A hollow neck joins the hood's roof to the sensor head, and this is its rear wall. Datum: middle of the wall's outer face, at the roof; x across, y forward into the neck, z up, in mm.

The neck's floor meets the wall over x ±160. The neck's side sheets start at that floor's corners and flare out to x ±226.5 at z 78, then go on upright. At the top they begin only at y 93, so both rear corners stand open and must be closed. The head's lid rests at z 126.5. The roof offers M6 threads at x ±143, y −15.

The wall holds a network switch by M4 threads at x ±131, z 31 and 65, and a snap-in rocker switch centred at x 146, z 41, which needs an opening of 13 × 19.2. It bears about half of a 10 kg head. Rain and dust outside. 20 a year.

Wall, mounting foot and corner closures can be one folded sheet. It is laser cut from 5052 aluminium, 1.9 mm thick, folded, TIG welded to the neck's floor and sides, and powder coated. The head's weight is nothing to a sheet 320 mm wide, so stiffness round the openings and sound welding set the gauge.

The foot turns outward for 26 mm, so its two M6 screws are reached from outside with the neck closed. Their holes are 6.6 mm.

An ear folds forward from each upright edge. It runs to x 225.5, y 90 at the top, which brings its edge within about 3 mm of the side sheet for the weld. Its lower edge slopes with the flare, so each ear closes its corner from the floor to the lid.

Four 4.5 mm holes take the network switch. The rocker's opening ends at x 152.5, 7.5 mm short of the fold line, so it stays in flat metal.

The part in build123d (millimetres):

```python
"""Neck rear."""

import math
from functools import cache
from build123d import *

GAUGE_16 = 1.52
GAUGE_14 = 1.9
SEAM = 0.3  # gap between two flanges that meet at a corner
CLEAR = {3: 3.4, 4: 4.5, 5: 5.5, 6: 6.6, 8: 9, 10: 11, 12: 13.5}  # clearance holes
SIDES = (-1, 1)
HOOD_TOP = 572
NETWORK_SWITCH = ((272, 50, 45), (262, 34))
HEAD_TOP = 700
HEAD_HALF = 228
HEAD_RIM = 50
HEAD_SIDE = 150
HEAD_T, NECK_T = GAUGE_16, GAUGE_14
NECK_HALF = 160
NECK_LONG = 232
NECK_FOOT = 26
NECK_SCREW = (143, NECK_LONG + 15)
ROCKER, ROCKER_AT, NETWORK_Z = (13, 19.2), (146, 41), 48  # heights over the hood
UP = (0, 0, 1)
RIGHT = (1, 0, 0)
AHEAD = (0, 1, 0)


def on(point, way=UP, across=None):
    """The place at point whose z points along way."""
    across = across or (AHEAD if abs(way[0]) > 0.9 else UP if way[0] and not way[2] else RIGHT)
    return Plane(origin=point, x_dir=across, z_dir=way).location


def pattern_of(spacing, centre=(0, 0)):
    """The corners of a hole pattern; a spacing of 0 leaves one row."""
    xs, ys = ([-s / 2, s / 2] if s else [0] for s in spacing)
    return [(centre[0] + x, centre[1] + y) for x in xs for y in ys]


def pierce(d, points, way=UP, reach=10):
    """Holes through a wall that lies within reach of the points."""
    with Locations(*[on((*p, 0)[:3], way) for p in points]):
        Cylinder(d / 2, 2 * reach, mode=Mode.SUBTRACT)


def folded(t, inward, *panels, radius=None):
    """Sheet t thick, folded with an inside radius of t. Each panel is given by its sharp corners, all on one face of
    the sheet; the first has its metal toward inward, and each flange begins with the edge that it is bent from."""
    radius, panels = radius or t, [[Vector(p) for p in panel] for panel in panels]
    sides = [list(zip(panel, panel[1:] + panel[:1])) for panel in panels]
    facing = [sum((a.cross(b) for a, b in edges), Vector()).normalized() for edges in sides]
    inside = [[n.cross(b - a).normalized() for a, b in edges] for n, edges in zip(facing, sides)]
    metal = [facing[0] * math.copysign(1, facing[0].dot(Vector(inward)))]
    setback, bends = [[0] * len(edges) for edges in sides], []

    def shared(one, other):
        way = (one[1] - one[0]).normalized()
        low, high = sorted((p - one[0]).dot(way) for p in other)
        low, high = max(low, 0), min(high, (one[1] - one[0]).length)
        in_line = all((p - one[0]).cross(way).length < 1e-4 for p in other)
        return (one[0] + way * low, one[0] + way * high) if in_line and high - low > 1 else None

    for i in range(1, len(panels)):
        j, k = next((j, k) for j in range(i) for k, edge in enumerate(sides[j]) if shared(edge, sides[i][0]))
        out, onward = -inside[j][k], inside[i][0]
        angle, hinge = math.acos(out.dot(onward)), out.cross(onward).normalized()
        arm = radius + t if onward.dot(metal[j]) > 0 else -radius
        metal.append(metal[j] * math.cos(angle) + hinge.cross(metal[j]) * math.sin(angle))
        setback[j][k] = setback[i][0] = abs(arm) * math.tan(angle / 2)
        bends.append((i, j, k, angle, hinge, arm))
    free = [(i, k) for i, edges in enumerate(sides) for k in range(len(edges)) if not setback[i][k]]
    for i, k in free:
        for j, m in free:
            if i != j and shared(sides[i][k], sides[j][m]):
                setback[i][k] = t * math.tan(math.radians(metal[i].get_angle(metal[j])) / 2) + SEAM / 2
    flats = []
    for panel, ways, backs in zip(panels, inside, setback):
        cosines = [ways[k - 1].dot(ways[k]) for k in range(len(panel))]
        flats.append([p + (ways[k - 1] * (backs[k - 1] - c * backs[k]) + ways[k] * (backs[k] - c * backs[k - 1])) / (1 - c * c) for k, (p, c) in enumerate(zip(panel, cosines))])
    solids = [Solid.extrude(Face(Wire.make_polygon(flat)), n * t) for flat, n in zip(flats, metal)]
    for i, j, k, angle, hinge, arm in bends:
        start, end = flats[j][k], flats[j][(k + 1) % len(flats[j])]
        notch = (end - start).normalized() * t / 2  # corner relief, where two bends meet
        edge = (start + notch * bool(setback[j][k - 1]), end - notch * bool(setback[j][(k + 1) % len(flats[j])]))
        a, b = shared(edge, [edge[0] + hinge * (p - edge[0]).dot(hinge) for p in flats[i][:2]])
        section = Face(Wire.make_polygon([a, b, b + metal[j] * t, a + metal[j] * t]))
        solids.append(Solid.revolve(section, math.degrees(angle), Axis(a + metal[j] * arm, hinge)))
    add(solids[0].fuse(*solids[1:], tol=1e-5))


def flange(a, b, reach):
    """The corners of a plain flange on the edge from a to b."""
    a, b, reach = Vector(a), Vector(b), Vector(reach)
    return [a, b, b + reach, a + reach]


NECK_TOP_HALF, NECK_FLARE, NECK_H = HEAD_HALF - HEAD_T, HEAD_TOP - HEAD_RIM - HOOD_TOP, HEAD_TOP - HEAD_T - HOOD_TOP
NECK_SIDE = HEAD_SIDE - 8  # from the neck's middle to the ears' front edges


def neck_wall():
    """The wall's outer face lies on y = 0 and looks toward -y; two ears close the neck's corners."""
    x, toe = NECK_HALF, NECK_HALF - 6
    ears = [[(s * x, 0, 3), (s * x, 0, NECK_H), (s * (NECK_TOP_HALF - 1), NECK_LONG - NECK_SIDE, NECK_H), (s * (NECK_TOP_HALF - 1), NECK_LONG - NECK_SIDE, NECK_FLARE)] for s in SIDES]
    folded(NECK_T, AHEAD, [(-x, 0, NECK_T), (x, 0, NECK_T), (x, 0, NECK_H), (-x, 0, NECK_H)], flange((-toe, 0, NECK_T), (toe, 0, NECK_T), (0, -NECK_FOOT, 0)), *ears)
    pierce(CLEAR[6], [(s * NECK_SCREW[0], NECK_LONG - NECK_SCREW[1]) for s in SIDES])


@cache
def make_neck_rear():
    with BuildPart() as wall:
        neck_wall()
        with BuildSketch(Plane.XZ):
            with Locations(ROCKER_AT):
                Rectangle(*ROCKER)
            with Locations(*pattern_of(NETWORK_SWITCH[1], (0, NETWORK_Z))):
                Circle(CLEAR[4] / 2)
        extrude(amount=-NECK_T, mode=Mode.SUBTRACT)
    return wall.part


result = make_neck_rear()
```
